Specify the USB-A socket for a switch module's front. It stands on edge, the long side of its opening upright, to save width. Two are fitted, 11 mm apart, so 4,000 a year.

Datum: the board's top face, the socket's centreline and the outer surface of the faceplate. The board's front edge lies 3.1 mm behind that surface. The 1 mm faceplate has a cutout 6.5 mm wide and 14 mm high, centred 6.6 mm above the board. The socket's mouth should sit inside the cutout, not proud of the face, and must not touch its edges.

It takes a standard USB 2.0 plug, 12 x 4.5 mm, at 5 V and 0.5 A. Leads and earth tabs follow the supplier's pattern and are not part of this drawing.

This is a catalogue part, so the work lies in choosing an envelope that fits the cutout. The body is 5.7 mm wide, 13.1 mm high and 19 mm long, in nickel-plated brass with a black plastic inside. In the cutout that leaves 0.4 mm at each side and about 0.45 mm above and below.

The opening is 5.12 x 12.5 mm and 9 mm deep, which gives the plug 0.3 mm at each side and 0.25 mm at each end. The walls round it are about 0.3 mm.

The contact tongue is 1.84 mm thick and sits off centre. On one side 0.5 mm is left, for the plug's thin shell alone. On the other side 2.78 mm takes the plug's own insulator and contacts. A plug turned over therefore does not enter. The tongue starts 0.5 mm inside the mouth, where the shell protects it.

The part in FreeCAD (millimetres):

```python
"""USB socket. Upright USB 2.0 A socket: opening 5.12 x 12.5.

Y counts from the mouth, which sits 0.3 behind the faceplate's outer surface.
"""

import FreeCAD as App
import Part
from FreeCAD import Vector

JACK_H = 13.1

# its leads and earth tabs are left out
opening = Part.makeBox(5.12, 9, 12.5, Vector(-5.12 / 2, 0, 0.3))
tongue = Part.makeBox(1.84, 8.5, 11.1, Vector(-2.06, 0.5, 1))

usb = Part.makeBox(5.7, 19, JACK_H, Vector(-5.7 / 2, 0, 0))
usb = usb.cut(opening).fuse(tongue).removeSplitter()

result = usb
Part.show(result)
```
